Make the anchor between a shielded cable and its plug. The cable's jacket with the braid folded back over it measures 7.0 mm across. A 44.5 N pull on the cable has to pass into the plug here, and the braid's earth passes outward through the same part.

On the cable's axis the plug has a round pocket 8.4 mm across and 10.3 mm long. At each end a rib closes it down to a 6.8 mm opening for the cable. A conductive rubber sleeve, 6 mm long, is pushed over the part and squeezed inward by the plug, so the outside must stay round, firm and bright. 600,000 a year.

The part must close onto the braid without cracking and carry earth, so I use ductile brass C260. It is sawn from tube that slips over the folded braid, tumbled, nickel plated and then crimped.

The sizes are those after crimping. The bore closes from 7.0 mm of jacket and braid to 6.4 mm, and that grip holds the cable. The outside is 8.1 mm, with 0.15 mm of room all round in the pocket. It overlaps the 6.8 mm openings by 0.65 mm, a ring of about 15 mm², so 44.5 N presses with about 3 MPa.

At 10 mm long it has 0.3 mm of end play and 2 mm to spare at each end of the rubber sleeve. The crimp's hold depends on the jacket's stiffness and size, so the first ones are to be pull-tested.

The part in OpenSCAD (millimetres):

```openscad
// Ferrule. As crimped over the folded braid.

$fn = 96;

FERRULE_L = 10;
FERRULE_D = 8.1;
FERRULE_BORE = 6.4;

eps = 0.01;

module ferrule() {
    rotate([0, 90, 0])
        difference() {
            cylinder(d = FERRULE_D, h = FERRULE_L);
            translate([0, 0, -eps])
                cylinder(d = FERRULE_BORE, h = FERRULE_L + 2 * eps);
        }
}

ferrule();
```
